In a suitcase latch, this part passes a key's quarter turn to a locking tab. It turns in a blind bore under the latch lever's face, 10.6 mm wide and 4.4 mm deep. A rim 1.1 mm thick with an 8.3 mm opening closes the bore's other end; it is rolled in once the barrel is in the bore. Beyond the rim come a wave washer, 0.6 mm high when fitted, and the tab: 1.5 mm steel with a 5.1 by 3.7 mm hole. The key enters through the face. Its bit is 7 by 1.5 mm and lies from 0.4 to 2.9 mm below the face; above it, the key narrows to 3 mm. The face has a round hole of 3.6 mm with cross slots, and a plain blade narrow enough to turn in that hole must not work the lock. A forced latch pulls 68 N on the tab, 9 mm off its axis. 100,000 a year.

Stepped round body, blind keyway and flat end: die-cast zinc gives all three in one shot, and nickel plating lets it turn smoothly.

The body is 10.4 mm across, which leaves 0.1 mm all round at the face. Its shoulder rests on the rim, and a 7.9 mm neck passes through.

The keyway is 7.4 by 1.9 mm and 2.8 mm deep. A blade that can turn in the 3.6 mm hole is at most that wide, so I bore out the keyway's middle to about 4.5 mm. Such a blade spins there without finding a hold, while the real bit still drives on its two outer ends.

Below the neck, a flat stub of 5 by 3.6 mm fits the tab's hole and turns it without a key or screw. Its end is staked to 6.2 by 4.8 mm over the tab. The 68 N pull, 9 mm off the axis, prises the tab on the neck's edge, so the stub is pulled with 68 × (9 + 3.95) / 3.95 = 220 N, or 12 MPa.

CAD program (CadQuery, mm):

```python
"""Lock barrel. z points up to the lever's face, whose underside lies at PARTING_Z, 10.5 mm above the origin."""

import math

import cadquery as cq

SHEET = 1.5
DRAFT = 1.5
LATCH_H = 12.3
LATCH_WALL = 1.8
BARREL_D = 10.4
NECK_D = 7.9
BARREL_Z = 6.1
TAB_Z = 2.9
STUB = (5, 3.6)
STAKE = (6.2, 4.8, 0.8)
KEY_T = 1.5
KEY_W = 7
KEY_FLOOR = 7.6
KEY_PLAY = 0.4
WARD_D = 3.6
TAB_TOP = TAB_Z + SHEET
PARTING_Z = LATCH_H - LATCH_WALL


def barrel_casting(stub):
    """Body, neck, and a flat stub for the tab. The keyway is bored out in the middle, so that a blade thin enough to turn in the ward finds no hold."""
    r, neck, top = BARREL_D / 2, NECK_D / 2, PARTING_Z - 0.1
    depth = top - KEY_FLOOR
    key_w, key_t = KEY_W + KEY_PLAY, KEY_T + KEY_PLAY
    narrowing = 2 * depth * math.tan(math.radians(DRAFT))

    body = (
        cq.Workplane("XZ")
        .polyline([(0, TAB_TOP), (neck, TAB_TOP), (neck, BARREL_Z), (r - 0.08, BARREL_Z), (r, top), (0, top)])
        .close()
        .revolve(360, (0, 0), (0, 1))
    )
    tab_stub = cq.Workplane("XY", origin=(0, 0, TAB_TOP - stub)).box(*STUB, stub, centered=(True, True, False))
    keyway = (
        cq.Workplane("XY", origin=(0, 0, KEY_FLOOR))
        .rect(key_w - narrowing, key_t - narrowing)
        .workplane(offset=depth)
        .rect(key_w, key_t)
        .loft(ruled=True)
    )
    bore = cq.Workplane(
        obj=cq.Solid.makeCone(WARD_D / 2 + 0.4, WARD_D / 2 + 0.5, depth, pnt=cq.Vector(0, 0, KEY_FLOOR))
    )
    return body.union(tab_stub).cut(keyway).cut(bore)


# staked over the tab
stake = cq.Workplane("XY", origin=(0, 0, TAB_Z - STAKE[2])).box(*STAKE, centered=(True, True, False))

result = barrel_casting(SHEET).union(stake)
```
